Five small springs in a padlock's cylinder push against this piece, which closes the open ends of their chambers.

- It lies in a T-slot along the housing's rib: 3.4 mm wide, 0.5 mm high and 14.3 mm long between the parts that shut its two ends. The slot's lips leave a gap of 2.3 mm.
- Chambers are 2.0 mm across, centred 1.6, 4.3, 7.0, 9.7 and 12.4 mm from one end of the slot.
- Springs: 1.8 mm outside, 0.16 mm wire, up to 0.7 N each.
- Rain enters the chambers and must get out past this piece.
- It goes in by hand over the compressed springs, with no fitting.
- Needed: 200,000 a year.

All five springs together push with 3.5 N at most, so thin strip is enough: brass C260, 0.4 mm thick, stamped and tumbled. One piece closes every chamber in a single movement.

At 3.2 mm wide and 14.1 mm long it has 0.2 mm of play each way in the slot, and 0.1 mm in height, so it slides in without fitting. It laps each lip by 0.45 mm when centred. The corners are rounded 0.8 mm to help it start into the slot.

A 0.8 mm hole over each chamber lets water out through the gap between the lips. The hole is twice the strip's thickness, so it punches easily. It is also well inside the spring's 1.48 mm inner diameter, so the end coil rests on solid metal.

CAD program (OpenSCAD, mm):

```openscad
// Chamber cover.

$fn = 96;

SHEET = 1.5;
BOSS_Z = 17;
PLATE_T = 1.2;
END_PLAY = 0.2;
PLUG_BEVEL = 0.4;
PLUG_Z = BOSS_Z + PLUG_BEVEL;
HOUSING_TOP = BOSS_Z - SHEET;
COVER_W = 3.2;
COVER_T = 0.4;
WEEP_D = 0.8;
// from the series of key pins, and of the cuts that suit them
SHORT = 0;
MEDIUM = 2;
LONG = 3;
CODE = [MEDIUM, SHORT, SHORT, MEDIUM, LONG];  // this lock's: each lock is cut and pinned to the next code of the list
FIRST_CUT = 3.8;
CUT_PITCH = 2.7;
PINS = [0 : len(CODE) - 1];
PIN_DEPTHS = [for (i = PINS) FIRST_CUT + i * CUT_PITCH];
EPS = 0.01;

module cover() {  // shut in its slot by top plate and front shell
    difference() {
        linear_extrude(COVER_T)
            offset(r = COVER_W / 4)
                offset(delta = -COVER_W / 4)
                    translate([-COVER_W / 2, 0])
                        square([COVER_W, HOUSING_TOP - PLATE_T - END_PLAY]);
        for (depth = PIN_DEPTHS)  // each chamber drains here
            translate([0, PLUG_Z - PLATE_T - depth, -EPS])
                cylinder(d = WEEP_D, h = COVER_T + 2 * EPS);
    }
}

cover();
```
